- Centres the pawl of a fly reel's click check and sets the line's resistance: 1 to 3 N at 28 mm radius running out, and lighter winding in.
- Datum: the click wheel's axis. The pawl pivots at (0, 18.7) mm. Its flat back lies at y = 21.4, with heels at x = ±5.5. A passing tooth raises one heel by 1.9 mm, at about 4.5 mm from the pivot's centre line.
- A 7.5 mm post at (−18, 15.5) takes the spring, between a seat and an 8.6 mm head 3.0 mm apart. The pawl is 3 mm thick, from the seat's level up.
- A fixed round wall, 29.6 mm in radius, is free to lean on.
- For the other hand the same spring must work from a mirrored post at (18, 15.5).
- Wet, greased, thousands of clicks a day. 1,500 a year.

One spring can give two resistances if its leg crosses both heels. The straight leg runs from x = 8.5 to −6.4. The heel nearer the coil lifts it on a 13.5 mm lever, the other on 22.5 mm, so one way is stiffer. That way is for line going out.

The spring is coiled from 1.1 mm stainless spring wire, stress relieved: 565° at 9 mm mean diameter, which stacks 2.9 mm high. The other leg ends in a round toe that slides on the wall without digging in. Turned over, the spring fits the mirrored post, and its leg still lies within the pawl's thickness.

The coil's rate is 190,000 × 1.1⁴ / (64 × 9 × 1.57) = 308 N·mm/rad. It is wound 13° wider than it sits, and a click adds up to 8°: 113 N·mm at most, or about 860 MPa. That is roughly half the strength of hard-drawn wire. The line's pull is to be tested, since a few degrees of scatter change it.

CAD program (CadQuery, mm):

```python
"""Pawl spring, drawn as it sits on the resting pawl. Free, its legs stand 13 degrees wider: wind it to that shape.

The origin is on the click wheel's axis, level with the middle of the pawl leg's wire, 0.55 mm above the post's seat.
"""

from math import cos, radians, sin, sqrt
import cadquery as cq


def turned(way, angle):
    """The vector turned about Z by the angle in degrees."""
    c, s = cos(radians(angle)), sin(radians(angle))
    return cq.Vector(way.x * c - way.y * s, way.x * s + way.y * c, way.z)


HOLLOW_D = 59.2
PAWL_AT = (0, 18.7)
PAWL_BASE = 2.7
POST_AT = (-18, 15.5)
WIRE_D = 1.1
COIL_D = 9
COIL_PITCH = 1.15
COIL_ANGLE = 565
LEG_TIP, KNEE_ANGLE, TOE_ANGLE, WIRE_BEND_R = 8.5, 55, 45, 3
COIL_RISE = COIL_PITCH * COIL_ANGLE / 360
LEG_Y = PAWL_AT[1] + PAWL_BASE + WIRE_D / 2
SHANK_WAY = turned(cq.Vector(-1, 0, 0), KNEE_ANGLE)
WALL_WAY = turned(SHANK_WAY, -COIL_ANGLE)
COIL_START, COIL_END = (cq.Vector(*POST_AT, 0) + turned(way, 90) * (COIL_D / 2) for way in (SHANK_WAY, WALL_WAY))
SHANK_L = (LEG_Y - WIRE_BEND_R * (1 - cos(radians(KNEE_ANGLE))) - COIL_START.y) / sin(radians(KNEE_ANGLE))
PAWL_LEG = LEG_TIP - (COIL_START - SHANK_WAY * SHANK_L).x - WIRE_BEND_R * sin(radians(KNEE_ANGLE))
_toe = COIL_END + turned(WALL_WAY, -90) * WIRE_BEND_R
WALL_LEG = sqrt(_toe.dot(WALL_WAY) ** 2 - _toe.Length**2 + ((HOLLOW_D - WIRE_D) / 2 - WIRE_BEND_R) ** 2) - _toe.dot(WALL_WAY)

start = cq.Vector(LEG_TIP, LEG_Y, 0)
leg_end = start - cq.Vector(PAWL_LEG, 0, 0)
knee_end = COIL_START - SHANK_WAY * SHANK_L
coil_points = [
    cq.Vector(*POST_AT, COIL_RISE * k / 24) + turned(COIL_START - cq.Vector(*POST_AT, 0), -COIL_ANGLE * k / 24)
    for k in range(25)
]
wall_leg_end = coil_points[-1] + WALL_WAY * WALL_LEG
toe_end = (
    wall_leg_end
    + WALL_WAY * (WIRE_BEND_R * sin(radians(TOE_ANGLE)))
    + turned(WALL_WAY, -90) * (WIRE_BEND_R * (1 - cos(radians(TOE_ANGLE))))
)

path = cq.Wire.assembleEdges([
    cq.Edge.makeLine(start, leg_end),
    cq.Edge.makeTangentArc(leg_end, cq.Vector(-1, 0, 0), knee_end),
    cq.Edge.makeLine(knee_end, COIL_START),
    cq.Edge.makeSpline(coil_points, tangents=[SHANK_WAY, WALL_WAY], scale=False),
    cq.Edge.makeLine(coil_points[-1], wall_leg_end),
    cq.Edge.makeTangentArc(wall_leg_end, WALL_WAY, toe_end),
])

result = (
    cq.Workplane("YZ", origin=(LEG_TIP, LEG_Y, 0))
    .circle(WIRE_D / 2)
    .sweep(path, transition="transformed")
)
```
